Between the two ball bearings of a robot's geared shaft, 10 mm apart, something must pass the clamping force from one inner ring to the other. The bearings are 25 × 37 × 7 mm with inner rings 28.8 mm across, and sit in one 37 mm bore. They are pressed in first, with this part between them; only then is the 25 mm shaft, with a 0.5 mm chamfer, pushed through blind. Four M3 screws clamp the stack with about 8 kN in all. The part turns with the shaft and must touch neither the outer rings nor the bore. Ninety are needed a year.

Clamping needs a plain steel tube, but a plain tube would drop to the bottom of the bore before the shaft arrives, and block it. So the spacer carries a collar that keeps it near the centre.

The tube is 10 mm long, 25.1 mm inside and 28.5 mm outside, just within the inner rings. At its chamfered ends the section is 103 mm², so 8 kN gives 78 MPa. The collar is 36.4 mm across, which leaves 0.3 mm all round in the bore. The spacer can sit no further off centre than that, and the 0.5 mm chamfers on its bore and on the shaft pick it up.

Once on the shaft, it has only 0.05 mm of play all round, so the collar runs clear. It is 4 mm wide and in the middle, 3 mm from each outer ring. I turn it from free-cutting steel bar and face both ends to length.

The model, in OpenSCAD:

```openscad
// Bearing spacer.

$fn = 96;

BEARING_6805 = [25, 37, 7, 28.8];  // bore, outside, width, inner ring
BEARING_SEATS = [2, 19];
SPACER_COLLAR = [36.4, 4];
SHAFT_NECK = 28.5;

bore = BEARING_6805[0] + 0.1;
width = BEARING_6805[2];
long = BEARING_SEATS[1] - BEARING_SEATS[0] - width;
chamfer = 0.5;

module spacer_profile() {
    // it centres the spacer in the block until the shaft comes
    collar = SPACER_COLLAR[0];
    low = (long - SPACER_COLLAR[1]) / 2;
    high = (long + SPACER_COLLAR[1]) / 2;

    polygon([
        [bore / 2, chamfer],
        [bore / 2 + chamfer, 0],
        [SHAFT_NECK / 2, 0],
        [SHAFT_NECK / 2, low],
        [collar / 2, low],
        [collar / 2, high],
        [SHAFT_NECK / 2, high],
        [SHAFT_NECK / 2, long],
        [bore / 2 + chamfer, long],
        [bore / 2, long - chamfer]
    ]);
}

module bearing_spacer() {
    rotate_extrude() spacer_profile();
}

bearing_spacer();
```
